- Supports a steel shaft end inside a steel roller tube. Two are used at each end of a roller, 107 mm apart.
- Tube bore: 104 mm. Shaft: 30 mm.
- The outer one sits 3 mm inside the tube's end; the inner one is 110 mm deep, out of reach from the end.
- Load: up to 760 N radial and 30 N m of torque.
- The shaft journals are ground after the core is joined, so small errors of centring are acceptable.
- The roller is closed at both ends, and air must not be trapped in it.
- 2400 a year.

Since the journals are ground later, this part only has to locate the shaft roughly and weld soundly. A flat disc laser-cut from 6 mm S235 does that with no machining, which suits 2400 a year.

The outside is 103.6 mm, 0.2 mm clear all round in the tube. The bore is 30.3 mm for the 30 mm shaft. Both gaps are small enough to weld across and still slide together by hand.

At the rim, 30 N m is only 30/0.052 = 580 N. The 6 mm edge also gives the inner disc a target for plug welds made through the tube's wall.

A 7 mm hole, 33 mm from the centre, vents the space behind each disc.

The model, in CadQuery:

```python
"""Roller disc."""

import cadquery as cq

CORE_D = 110
CORE_WALL = 3
STUB_D = 30
DISC_T = 6

result = (
    cq.Workplane("XY")
    .circle(CORE_D / 2 - CORE_WALL - 0.2)
    .circle((STUB_D + 0.3) / 2)
    .extrude(DISC_T)
    .cut(cq.Workplane("XY").center(33, 0).circle(7 / 2).extrude(DISC_T))  # weld vent
)
```
